A pinion drives a steering rack, and this housing holds both in grease. The datum is the pinion's upright axis and the base plane.
- Rack: 18 mm square, running across, its axis 25 mm ahead and 21 mm up. Its two bushes have 30 mm spigots and bear on end faces 174 mm apart, with two M4 screws on a 39 mm circle and a 3 mm pin each.
- Pinion bearings: 37 × 7 mm from 3 mm up, 47 × 12 mm from 36.5 mm up. They share 2.6 kN.
- Reducer on top, 52 mm up: 50 mm pilot, four M5 on a 66 mm square.
- Angle sensor below: 30 mm spigot, two M4 50 mm apart.
- An M12 plunger presses the rack toward the pinion.
- Base: four M6, ±72 mm across, 19 mm either side of the rack's axis.
- A moving yoke passes 28 mm ahead of that axis, 2 to 12 mm up, so that the plunger can stand out above it.
- 100 a year.

The teeth mesh well only if bearings, reducer and rack stay in line, so all their seats are cut in one block of 6061-T6. A casting would need a pattern, and the same boring afterwards.

Seen from above, the bores widen upward: 30, 37, 42, 47 and 50 mm. One clamping therefore reaches the sensor's hole, both bearing seats and the reducer's pilot, and they share one axis. The 42 mm step between the bearings is the pinion's chamber.

The rack's 30 mm tunnel is bored from both ends and takes the bushes' spigots. Ahead of the pinion, an M12 thread takes the plunger, which presses on the rack's back.

In plan the block is a T: a tower 84 mm wide round the pinion, and two wings along the rack. The wings are milled down to 42 mm, as only the tower carries the reducer. The front face lies 25 mm ahead of the rack's axis, which leaves the yoke 3 mm.

The model, in CadQuery:

```python
"""Steering housing. Packed with grease, and shut by the wipers in the rack's bushes, the reducer and the angle sensor.

The origin is the vehicle's: the pinion's axis stands at x = -334, y = 0, and the base plane lies at z = 184. +x points to the rear.
"""

from math import cos, radians, sin, tan
import cadquery as cq

TYRE_R = 170
FRONT_Z = TYRE_R
SIDES = (-1, 1)  # left, right
SAG = 25  # the vehicle sinks so far under its payload
LEAD_IN = 0.5
TUBE = 30
HALF = TUBE / 2
KEEL_Z = 165
PIN_FIT = 0.02
CASTER = 5  # degrees by which the kingpin leans back
BALL_W = 12
CONE_H = 6
BALL_RISE = CONE_H + BALL_W / 2
STEER_ARM = 80
STEER_ARM_T = 16
TIE_Z = round(FRONT_Z - STEER_ARM * sin(radians(CASTER)) + (STEER_ARM_T / 2 + BALL_RISE) * cos(radians(CASTER)) + SAG)
RACK = 18
RACK_X = -359
YOKE_T = 10
YOKE_Z = TIE_Z - BALL_RISE - YOKE_T
RACK_Z = YOKE_Z + YOKE_T + RACK / 2
MODULE = 2
TEETH = 18
PITCH_R = MODULE * TEETH / 2
PINION_X = RACK_X + RACK / 2 - MODULE + PITCH_R
GEAR_BASE_T = 4
HOUSING_Z, HOUSING_TOP = KEEL_Z + HALF + GEAR_BASE_T, RACK_Z + 31
HOUSING_WALL, HOUSING_HALF, TOWER_HALF = 25, 87, 42  # from the rack's axis, along it, and round the pinion
WING_TOP = 2 * RACK_Z - HOUSING_Z
HOUSING_SCREWS = [(RACK_X + i * 19, j * 72) for i in (-1, 1) for j in SIDES]
CHAMBER_D = 42
LOWER_BEARING, UPPER_BEARING = dict(d=37, w=7, z=RACK_Z - 18), dict(d=47, w=12, z=RACK_Z + 15.5)  # 6805 and 6005
TUNNEL_D = 30
RACK_FLANGE_T = 6
RACK_FLANGE_PCD = 39
BUSH_PIN = 3
BUSH_PIN_L = 10
PLUNGER_D = 12
SENSOR_D = 30
SENSOR_SCREW_Y = 25
REDUCER_PILOT, REDUCER_SCREW = 50, 33


def blind_holes(d, depth, drill_depth, pitch, plane, points):
    """Tapped holes down from the plane, with the rest of their drilled holes."""
    core = (d - pitch) / 2
    tool = (
        cq.Workplane("XZ")
        .polyline([(0, 0), (d / 2, 0), (d / 2, -depth), (core, -depth), (core, -drill_depth), (0, -drill_depth - core * tan(radians(31)))])
        .close()
        .revolve(360, (0, 0, 0), (0, 1, 0))
        .val()
    )
    return cq.Workplane(plane).pushPoints(points).eachpoint(lambda place: tool.moved(place), True)


def pin_hole(d, depth, plane, point):
    """A reamed blind hole down from the plane."""
    return blind_holes(d, depth, depth + 0.5, d - round(d - 0.2, 1), plane, [point])


def lead_in(d, plane):
    """The chamfer at the mouth of a bore that goes down from the plane's origin."""
    return cq.Solid.makeCone(d / 2 + LEAD_IN, d / 2 - LEAD_IN, 2 * LEAD_IN, plane.origin, plane.zDir * -1)


RACK_ENDS = [cq.Plane((RACK_X, side * HOUSING_HALF, RACK_Z), (1, 0, 0), (0, side, 0)) for side in SIDES]
RACK_BUSH_SCREWS = [(side * RACK_FLANGE_PCD / 2, 0) for side in SIDES]
RACK_BUSH_PIN = (RACK_FLANGE_PCD / 2 * cos(radians(45)), RACK_FLANGE_PCD / 2 * sin(radians(45)))
REDUCER_SCREWS = [(PINION_X + i * REDUCER_SCREW, j * REDUCER_SCREW) for i in (-1, 1) for j in SIDES]
SENSOR_SCREWS = [(PINION_X, side * SENSOR_SCREW_Y) for side in SIDES]
HOUSING_THREADS = {4: (9.5, 11), 5: (11, 13), 6: (13.5, 15.5)}  # tapped, drilled
BUSH_PIN_DEPTH = BUSH_PIN_L - RACK_FLANGE_T + 1
PINION_BORES = [(LOWER_BEARING["d"] - 0.02, LOWER_BEARING["z"]), (CHAMBER_D, LOWER_BEARING["z"] + LOWER_BEARING["w"]),
                (UPPER_BEARING["d"] - 0.02, UPPER_BEARING["z"]), (REDUCER_PILOT, UPPER_BEARING["z"] + UPPER_BEARING["w"])]  # diameter and floor; the bearing seats are N7

# In plan: a wing along the rack to each side of the pinion's tower.
front, wing, rear = RACK_X - HOUSING_WALL, RACK_X + HOUSING_WALL, PINION_X + TOWER_HALF
housing = (
    cq.Workplane("XY", origin=(0, 0, HOUSING_Z))
    .polyline([
        (front, HOUSING_HALF), (wing, HOUSING_HALF), (wing, TOWER_HALF), (rear, TOWER_HALF),
        (rear, -TOWER_HALF), (wing, -TOWER_HALF), (wing, -HOUSING_HALF), (front, -HOUSING_HALF),
    ])
    .close()
    .extrude(HOUSING_TOP - HOUSING_Z)
    .edges("|Z")
    .edges(cq.selectors.BoxSelector((wing - 1, -TOWER_HALF - 1, HOUSING_Z), (wing + 1, TOWER_HALF + 1, HOUSING_TOP)))
    .fillet(12)
)
housing = housing.cut(
    cq.Workplane("XY", origin=((front + rear) / 2, 0, WING_TOP))
    .pushPoints([(0, side * (TOWER_HALF + HOUSING_HALF) / 2) for side in SIDES])
    .rect(rear - front, HOUSING_HALF - TOWER_HALF)
    .extrude(HOUSING_TOP - WING_TOP)
)

for d, floor in [(SENSOR_D, HOUSING_Z), *PINION_BORES]:
    housing = housing.cut(cq.Workplane("XY", origin=(PINION_X, 0, floor)).circle(d / 2).extrude(HOUSING_TOP - floor))
for (d, _), (_, mouth) in zip(PINION_BORES, [*PINION_BORES[1:], (0, HOUSING_TOP)]):
    if d != CHAMBER_D:
        housing = housing.cut(lead_in(d, cq.Plane((PINION_X, 0, mouth), (1, 0, 0), (0, 0, 1))))

housing = housing.cut(cq.Workplane("XZ", origin=(RACK_X, 0, RACK_Z)).circle(TUNNEL_D / 2).extrude(HOUSING_HALF, both=True))
housing = housing.cut(cq.Workplane("YZ", origin=(front, 0, RACK_Z)).circle(PLUNGER_D / 2).extrude(HOUSING_WALL))

for end in RACK_ENDS:
    housing = (
        housing.cut(lead_in(TUNNEL_D, end))
        .cut(pin_hole(BUSH_PIN - PIN_FIT, BUSH_PIN_DEPTH, end, RACK_BUSH_PIN))
        .cut(blind_holes(4, *HOUSING_THREADS[4], 0.7, end, RACK_BUSH_SCREWS))
    )

top = cq.Plane((0, 0, HOUSING_TOP), (1, 0, 0), (0, 0, 1))
base = cq.Plane((0, 0, HOUSING_Z), (1, 0, 0), (0, 0, -1))
housing = housing.cut(blind_holes(5, *HOUSING_THREADS[5], 0.8, top, REDUCER_SCREWS))
for d, pitch, points in ((6, 1, HOUSING_SCREWS), (4, 0.7, SENSOR_SCREWS)):
    housing = housing.cut(blind_holes(d, *HOUSING_THREADS[d], pitch, base, points))

result = housing
```
